- The bottom panel of a transport case's lid. In the field the lid lies upside down on the ground as the base of a stand.
- Case outside: 620 × 2,370 mm. Edging angles 1.5 mm thick wrap the outside edges, and a 1 mm facing covers the underside.
- The walls are 7 mm thick with their facing.
- Four hollow posts, 38 mm square with 3 mm walls, bear on it near the corners with about 150 N each.
- Three cross racks, 320 mm apart and 597 mm long, carry about 11 kg of aircraft parts in transit. A 3 g jolt puts 108 N on each.
- Four people carry the whole case, so mass matters.
- Wet grass, mud, van floors.
- One per case, 60 a year.

Birch plywood is stiff for its weight, takes glue, and comes in sheets this long. The panel is a plain routed rectangle, 617 × 2,367 mm, which fits inside the edging. It runs out under the walls, so in the field they stand on it and press the joint together. In transit a jolt that drives a rack against the panel pulls on the joint, with 54 N at each wall. Over a 100 mm strip of the wall's 6 mm plywood that is 54 / (100 × 6) = 0.09 MPa, which is little for wood glue.

Thickness is the real choice. A rack's 108 N over the 603 mm between the walls gives 8.1 N m. If only a 100 mm strip helps, 6 mm plywood sees 8,100 / (100 × 6² / 6) = 13.5 MPa, which is comfortable. The panel weighs about 6 kg, and 9 mm would add 3 kg for no need.

The posts press with 150 N on about 420 mm², or 0.4 MPa, and the ground backs the panel there.

It has no holes. Racks are glued to its upper face, so nothing pierces the side that lies in wet grass.

The part in build123d (millimetres):

```python
"""Lid floor."""

from build123d import *

CUT = Mode.SUBTRACT
CASE_W = 620
CASE_L = 2370
TRAY_Z = 590
EDGE_T = 1.5
FACING, PANEL_T = 1, 6
PAD_SCREWS = ((74, 38), (38, 74))


def spot(place, x=0, y=0, z=0):
    return tuple((place * Pos(x, y, z)).position)


BOXES = {"lid": Pos(0, CASE_L / 2, 0), "tray": Pos(0, CASE_L / 2, TRAY_Z)}
CORNERS = {box: [base * Pos(i * CASE_W / 2, k * CASE_L / 2, 0) * Rot(0, 0, 90 * n) for n, (i, k) in enumerate(((-1, -1), (1, -1), (1, 1), (-1, 1)))] for box, base in BOXES.items()}
PAD_HOLES = [spot(BOXES["tray"].inverse() * corner, x, y)[:2] for corner in CORNERS["tray"] for x, y in PAD_SCREWS]
box = "lid"
facing = False

with BuildPart() as part:
    with BuildSketch():
        Rectangle(CASE_W - 2 * EDGE_T, CASE_L - 2 * EDGE_T)
        if box == "tray":
            with Locations(*PAD_HOLES):
                Circle(2.25, mode=CUT)
    extrude(amount=FACING if facing else PANEL_T)

result = part.part
```
